- Carries the end of a measuring wire that reports a fork carriage's height.
- Datum: x forward, y to the left of the truck's centre line, z from the floor with the forks lowered.
- It stands on the carriage's top edge, z 600, which runs along x 1,196 to 1,206 from y -174 to the middle.
- The wire rises plumb at x 1,137, y -438 from a guide roller whose top is at z 979. It must hook in above that.
- Between lies the mast. The front of its fixed part is at x 1,182 out to y -337; the lifting rails inside it stand further forward, at x 1,185 (y -222 to -266) and x 1,188 (y -176 to -220).
- A backrest leans towards the arm from ahead: at z 1,000 it comes back to x 1,218. A rail on it passes above z 1,025.
- Wire pull 20 N; give at the hook below 0.5 mm.
- 150 a year.

The arm has to pass through a slot: the mast's foremost rail at x 1,188 behind, backrest at 1,218 ahead. A flat 8 mm plate at x 1,197 to 1,205 keeps 9 from that rail and 13 from the backrest.

In that plane the plate rises from a foot 64 wide, turns outward as a bar 60 high, and climbs again beyond the mast. Then it bends back into a level tab at z 1,000 to 1,008, over the guide roller and under the backrest's rail. The tab is cut obliquely so that its 9 mm hole lies exactly over the wire.

The wire pulls 64 behind the plate's middle, so twist matters more than strength. Adding riser, bar and foot, I get about 0.1 mm at the hook.

S235 suits such a light load. Laser cutting and one bend of 20 mm outside radius make it in one piece.

The model, in CadQuery:

```python
"""Wire arm. Stands on the fork carriage, which neither tilts nor shifts, and reaches round the mast's front; the height gauge's wire is hooked into its tab."""

import cadquery as cq

WIDTH = 1370
RAIL = (130, 44, 14)
RAIL_Y = 312
STEP_Y = 46
RAIL_BACK = [RAIL_Y - k * STEP_Y for k in range(3)]
INNER_GAP = RAIL_BACK[2] - RAIL[1]
GAUGE_OUT = 440
WIRE_AT, WIRE_ARM_X, WIRE_ARM_T, WIRE_HOOK_Z = (1137, 2 - GAUGE_OUT), 1197, 8, 1000  # the wire rises plumb from the guide roller
CARRIAGE_Y = INNER_GAP - 2
CARRIAGE_TOP = 600


def level(z):
    return cq.Plane.named("XY", (0, 0, z))


def across(x):
    """Sketched in y and z; faces forward."""
    return cq.Plane.named("YZ", (x, 0, 0))


def side(y):
    """Sketched in x and z; faces the right side."""
    return cq.Plane.named("XZ", (0, y, 0))


def poly(plane, points, depth):
    """A prism with corners (u, v) or (u, v, radius)."""
    body = cq.Workplane(plane).polyline([p[:2] for p in points]).close().extrude(depth)
    for u, v, radius in [p for p in points if len(p) > 2]:
        middle = plane.toWorldCoords((u, v, depth / 2)).toTuple()
        body = body.edges(cq.selectors.NearestToPointSelector(middle)).fillet(radius)
    return body


(x, y), front, top, outer, inner = WIRE_AT, WIRE_ARM_X + WIRE_ARM_T, WIRE_HOOK_Z + WIRE_ARM_T, -412, -384
r = 2.5 * WIRE_ARM_T
bend = front - r

sheet = poly(
    side(0),
    [
        (front, CARRIAGE_TOP),
        (front, top, r),
        (bend - 1, top),
        (bend - 1, WIRE_HOOK_Z),
        (WIRE_ARM_X, WIRE_HOOK_Z, r - WIRE_ARM_T),
        (WIRE_ARM_X, CARRIAGE_TOP),
    ],
    WIDTH,
)
outline = poly(
    across(bend),
    [
        (-110, CARRIAGE_TOP),
        (-110, 850, 60),
        (inner, 850, 30),
        (inner, top),
        (outer, top),
        (outer, 790, 40),
        (-CARRIAGE_Y, 790, 30),
        (-CARRIAGE_Y, CARRIAGE_TOP),
    ],
    r,
)
tab = poly(
    level(top),
    [
        (bend, inner),
        (bend - 12, inner, 15),
        (x - 12, y + 8, 8),
        (x - 12, y - 12, 8),
        (x + 8, y - 12, 8),
        (bend - 8, outer, 6),
        (bend, outer),
    ],
    -WIRE_ARM_T,
)
hole = cq.Workplane(level(top)).center(x, y).circle(9 / 2).extrude(-WIRE_ARM_T)

result = sheet.intersect(outline).union(tab).cut(hole)
```
